This is the core of a 120 x 60 mm vacuum gripper, 300 a year; it carries every other part and a 98 N load, holds air at 6 bar beside 0.8 bar of vacuum, and should weigh under 250 g. Measured from the middle of the gripping face, z up, a robot adapter sits at z = 53 on two M5 screws at x = ±12.5 with a G1/8 stud between, beside a G1/8 air fitting at (-21.5, -11), a G1/8 gauge at (21.5, 24) and an M5 vacuum port at (-21.5, 24). Two valve pistons for 10 mm bores enter from y = -22 at x = ±12.5, z = 33; a 51 mm ejector with O-ringed lands of 9.9, 10.9 and 11.9 mm enters behind the left one from y = 38 and sucks at y = 8 and 24; a plate with a 55.8 x 115.8 mm spigot closes the vacuum chamber at z = 14.5, and covers need both ends above z = 25. A valve plate on four M3 screws and two 2 mm dowels closes the piston bores at y = -22 and carries the pilot valves and the vacuum switch; a circuit board's holder stands on the near end at z = 25 on two M3 screws; and a brass plug, 5 mm long and pressed in, shuts the 4 mm supply gallery at x = -30. A retainer on two M3 screws at y = 38 holds the ejector in, and a flap valve's M12 x 1 seat screws into the chamber's roof at (-12.5, 24).

Valves, ejector and chamber all meet here, so I drill the channels into one block instead of joining housings. About 152 cm³ remain: 215 g in acetal, while aluminium would weigh 410 g. At 300 a year it is milled from the solid, in five set-ups.

The chamber is 31 x 86 mm and 3.5 mm high. A cross channel at y = 24, 47 mm wide, reaches out to the gauge and the M5 port, and its twin at y = -24 lets the closing plate seal either way round. The ejector's bore steps through 10, 11 and 12 mm, so each O-ring meets only its own step. One 4 mm gallery from the side feeds both piston bores, and a 1.2 mm throttle meters the blow-off into the chamber.

The adapter's threads are brass inserts, since they carry the load. The air and gauge ports are tapped in the acetal with 15 mm spot faces, so the only way out for the air is past the sealing ring. Decks at z = 25 leave both ends free for the covers.

The part in CadQuery (millimetres):

```python
"""Body."""

from math import radians, tan
import cadquery as cq

WIDTH, LENGTH, CORNER = 60, 120, 5
SEAM = 11.5
DECK = 25
TOP = 53
NEAR, FAR = -22, 38  # end faces of the valve block
PORT_X = 21.5
INLET, GAUGE, SPARE, BREATHER = (-PORT_X, -11), (PORT_X, 24), (-PORT_X, 24), (21, -11)
MOUNTS = [(-12.5, 0), (12.5, 0)]
STUD = (0, 0)  # a blind G1/8 that takes the flange's stud
PORTS = [INLET, GAUGE]  # tapped in the body, so that the only way out for the air is past the sealing ring
PORT_SPOT, PORT_TAP, PORT_DRILL = (15, 1.5), 10, 11.5  # the ISO 1179 spot face is flat to 14 across beside the rounded edge; depths from the top
G18 = 9.728
G18_CORE = 8.8
M3_CORE = 2.5
M3_TAP, M3_DRILL = 7.5, 8.4  # depths in acetal
M5, M5_CORE = 5, 4.2
M3_INSERT, M5_INSERT, PORT_INSERT = (4, 5.7), (6.4, 9.5), (11.5, 10)  # diameter, length
M3_INSERT_HOLE, M5_INSERT_HOLE, PORT_INSERT_HOLE = 7, 10.5, 10.8  # depths
LEAD_IN = 0.3
DRILL_POINT = tan(radians(31))  # length of a 118 degree point for each mm of radius
FOAM_W, FOAM_L, FOAM_R = 56, 116, 3
CELL_PITCH = 20
CEILING = 14.5  # where the plate's spigot meets the body
SCREW_X, SCREW_Y, SCREW_END = 22, CELL_PITCH / 2, 52  # a key reaches them through holes in the gripping face's foam; 4.8 of foam seals each hole from the nearest suction cells
PLATE_SCREWS = [(-SCREW_X, -SCREW_Y), (-SCREW_X, SCREW_Y), (0, SCREW_END), (SCREW_X, SCREW_Y), (SCREW_X, -SCREW_Y), (0, -SCREW_END)]
CHAMBER_W, CHAMBER_L, CHAMBER_TOP = 31, 86, 18
LOBE_W, LOBE_L = 47, 14  # cross channel to the gauge and the spare port
LOBES = [(0, -GAUGE[1]), (0, GAUGE[1])]  # one at each end, so that the plate and its gasket seal either way round
CHAMBER_R, LOBE_ROOT_R = 3.5, 4
TAPPING_D, TAPPING_L = 3, 26.5
SPARE_TAP, SPARE_DRILL = 13, 14.5
AXIS_Z, VALVE_X = 33, 12.5
SUCTION_X, BLOW_X = -VALVE_X, VALVE_X
BORE_D, BORE_DEPTH = 10, 14
OUTLET_D, OUTLET_END = 2.5, -3
BLOW_Y, BLOW_HOLE_D, BLOW_HOLE_L = -4.5, 2.5, 11
THROTTLE_D = 1.2  # meters the blow-off to 65 l/min, which raises the chamber to about 0.1 bar
SUPPLY_D, SUPPLY_L, GALLERY_D = 4.2, 20.5, 4
FEED_X = 3
PILOT_HOLE_D = 1.2
SENSE_Y, SENSE_Z, SENSE_D, SENSE_L, SENSE_CROSS_D = -17, 44, 2.5, 27, 2
BREATHER_D = 2  # the pilots' exhaust leaves the valve room here
BREATHER_Z, BREATHER_CROSS_D, BREATHER_CROSS_L = 43.5, 2.5, 12.5
VALVE_PLATE_SCREWS = [(-22.5, -3.5), (22.5, -3.5), (VALVE_X, 10.5), (-VALVE_X, 10.5)]
DOWELS = [(-22, 2), (22, 2)]
DOWEL_L = 8
DOWEL_SLIP = 2.1
DOWEL_DEPTH = DOWEL_L / 2 + 0.3  # both holes are blind, so that the dowel can't leave
EJECTOR_FROM = -3
END_PLAY = 0.3  # the supply air holds the ejector against its retainer
EJECTOR_BORES = [(10, EJECTOR_FROM - END_PLAY), (11, 4), (12, 20)]  # diameter, and where it ends
STAGE_1, STAGE_2, RISER_D = (SUCTION_X, 8), (SUCTION_X, GAUGE[1]), 5
RETAINER_PITCH = 20
RETAINER_SCREWS = [(SUCTION_X + s * RETAINER_PITCH / 2, FAR, AXIS_Z) for s in (-1, 1)]
FLAP_BORE, FLAP_ROOM = (11, 7), (7.8, 11)  # diameter, depth from the chamber's top
FLAP_THREAD = 12
FLAP_TAP = 5.5
COVER_SCREW = (-22.5, -52.5)
END_SCREW = (-17, FAR, 45.5)  # the far cover's second screw, lengthwise into the block
PEG_X, PEG_Z = WIDTH / 2 - CORNER, TOP - CORNER
PEG_HOLE = (4.6, 3)
BOARD_X = 5
BOARD_Y = -52.9
BOARD_HOLES = [(-18, -2.5), (18, -2.5)]
FOOT_D = 8.4
HOLDER_SCREWS = [(BOARD_X + x, BOARD_Y + FOOT_D / 2) for x in (-10.5, 10.5)]
HOLDER_PEGS = [(BOARD_X + x, BOARD_Y + FOOT_D / 2) for x, _ in BOARD_HOLES]
# Workplanes whose normals point the way a drill goes
UP = "XY"
DOWN = "YX"
BACK = "ZX"
FORWARD = "XZ"
RIGHT = "YZ"


def level(z, points):
    """Points of the plan at height z."""
    return [(x, y, z) for x, y in points]


def on_near_face(points):
    """Points of the valve plate, where they lie on the block's near face."""
    return [(x, NEAR, AXIS_Z + y) for x, y in points]


def both(x, y):
    return [(-x, y), (x, y)]


def drill(part, points, way, d, depth, flat=False, bevel=0):
    """Blind holes in the part: with a drill's point or a flat floor, and a 45 degree lead-in."""
    r = d / 2
    profile = [(0, 0), (r + bevel, 0)]
    if bevel:
        profile.append((r, bevel))
    profile += [(r, depth), (0, depth if flat else depth + r * DRILL_POINT)]
    for p in points:
        hole = (
            cq.Workplane(way, origin=p)
            .transformed(rotate=(90, 0, 0))
            .polyline(profile)
            .close()
            .revolve(360, (0, 0, 0), (0, 1, 0))
        )
        part = part.cut(hole)
    return part


def tap(part, points, way, d, core, thread, depth, flat=False):
    """Blind tapped holes: the core hole, and the thread at its major diameter."""
    part = drill(part, points, way, core, depth, flat)
    return drill(part, points, way, d, thread, flat=True)


def rounded_plate(width, length, corner, bottom, top):
    return (
        cq.Workplane("XY", origin=(0, 0, bottom))
        .rect(width, length)
        .extrude(top - bottom)
        .edges("|Z")
        .fillet(corner)
    )


def vacuum_chamber():
    """The vacuum chamber with its cross channels."""
    chamber = rounded_plate(CHAMBER_W, CHAMBER_L, CHAMBER_R, CEILING, CHAMBER_TOP)
    lobe = rounded_plate(LOBE_W, LOBE_L, CHAMBER_R, CEILING, CHAMBER_TOP)
    for x, y in LOBES:
        chamber = chamber.union(lobe.translate((x, y, 0)))
    return (
        chamber.edges("|Z")
        .filter(lambda e: abs(e.Center().x) < CHAMBER_W / 2 + 1 and abs(e.Center().y) < GAUGE[1] + LOBE_L)
        .fillet(LOBE_ROOT_R)
    )


COVER_SCREWS = [COVER_SCREW, (-COVER_SCREW[0], -COVER_SCREW[1])]
SENSE = (0, SENSE_Z - AXIS_Z)
THROTTLE = (BLOW_X, BLOW_Y, CHAMBER_TOP + BLOW_HOLE_L)
GALLERY = (-WIDTH / 2, INLET[1], AXIS_Z)
GALLERY_L = WIDTH / 2 + BLOW_X - BORE_D / 4

valve_block = (
    cq.Workplane("XY", origin=(0, (NEAR + FAR) / 2, DECK))
    .rect(WIDTH, FAR - NEAR)
    .extrude(TOP - DECK)
    .edges("|Y")
    .edges(">Z")
    .fillet(CORNER)
)
body = rounded_plate(WIDTH, LENGTH, CORNER, SEAM, DECK).union(valve_block)

# Underside: seat of the suction plate, chamber, and the ways up from it
body = body.cut(rounded_plate(FOAM_W, FOAM_L, FOAM_R, SEAM, CEILING))
body = body.cut(vacuum_chamber())
body = drill(body, level(CEILING, PLATE_SCREWS), UP, M3_INSERT[0], M3_INSERT_HOLE)
body = drill(body, level(CHAMBER_TOP, [STAGE_1]), UP, RISER_D, AXIS_Z - CHAMBER_TOP)
body = tap(body, level(CHAMBER_TOP, [STAGE_2]), UP, FLAP_THREAD, FLAP_BORE[0], FLAP_TAP, FLAP_BORE[1], flat=True)
body = drill(body, level(CHAMBER_TOP, [STAGE_2]), UP, *FLAP_ROOM, flat=True)
body = drill(body, level(CHAMBER_TOP, [GAUGE, SPARE]), UP, TAPPING_D, TAPPING_L)
body = drill(body, [(0, SENSE_Y, CHAMBER_TOP)], UP, SENSE_D, SENSE_L)
body = drill(body, [(BLOW_X, BLOW_Y, CHAMBER_TOP)], UP, BLOW_HOLE_D, BLOW_HOLE_L)
body = drill(body, [THROTTLE], UP, THROTTLE_D, AXIS_Z - THROTTLE[2])

# Top and decks
body = drill(body, level(TOP, MOUNTS), DOWN, M5_INSERT[0], M5_INSERT_HOLE, flat=True)
body = drill(body, level(TOP, [STUD]), DOWN, PORT_INSERT[0], PORT_INSERT_HOLE, flat=True)
body = drill(body, level(TOP, PORTS), DOWN, *PORT_SPOT, flat=True)
body = tap(body, level(TOP, PORTS), DOWN, G18, G18_CORE, PORT_TAP, PORT_DRILL, flat=True)
body = drill(body, level(TOP, [INLET]), DOWN, SUPPLY_D, SUPPLY_L)
body = tap(body, level(TOP, [SPARE]), DOWN, M5, M5_CORE, SPARE_TAP, SPARE_DRILL)
body = drill(body, level(TOP, [BREATHER]), DOWN, BREATHER_D, TOP - BREATHER_Z)
body = drill(body, level(DECK, COVER_SCREWS), DOWN, M3_INSERT[0], M3_INSERT_HOLE)
body = tap(body, level(DECK, HOLDER_SCREWS), DOWN, 3, M3_CORE, M3_TAP, M3_DRILL)
body = drill(body, level(DECK, HOLDER_PEGS), DOWN, *PEG_HOLE, flat=True)

# Near face: piston bores and pilot channels; the supply gallery comes from the side
body = drill(body, on_near_face(both(VALVE_X, 0)), BACK, BORE_D, BORE_DEPTH, flat=True, bevel=LEAD_IN)
body = drill(body, on_near_face(both(VALVE_X, 0)), BACK, OUTLET_D, OUTLET_END - NEAR)
body = drill(body, [GALLERY], RIGHT, GALLERY_D, GALLERY_L)
body = drill(body, on_near_face(both(FEED_X, 0)), BACK, PILOT_HOLE_D, INLET[1] - NEAR)
body = drill(body, on_near_face([SENSE]), BACK, SENSE_CROSS_D, SENSE_Y - NEAR)
body = drill(body, [(BREATHER[0], NEAR, BREATHER_Z)], BACK, BREATHER_CROSS_D, BREATHER_CROSS_L)
body = drill(body, on_near_face(VALVE_PLATE_SCREWS), BACK, M3_INSERT[0], M3_INSERT_HOLE)
body = drill(body, on_near_face(DOWELS), BACK, DOWEL_SLIP, DOWEL_DEPTH)
body = drill(body, [(x, NEAR, z) for x, z in both(PEG_X, PEG_Z)], BACK, *PEG_HOLE, flat=True)

# Far face: the ejector's stepped bore, so that each O-ring meets only its own step
for step, (d, end) in enumerate(EJECTOR_BORES):
    body = drill(body, [(SUCTION_X, FAR, AXIS_Z)], FORWARD, d, FAR - end, flat=step == 0, bevel=LEAD_IN)
body = tap(body, RETAINER_SCREWS, FORWARD, 3, M3_CORE, M3_TAP, M3_DRILL)
body = drill(body, [END_SCREW], FORWARD, M3_INSERT[0], M3_INSERT_HOLE)
body = drill(body, [(x, FAR, z) for x, z in both(PEG_X, PEG_Z)], FORWARD, *PEG_HOLE, flat=True)

result = body
```
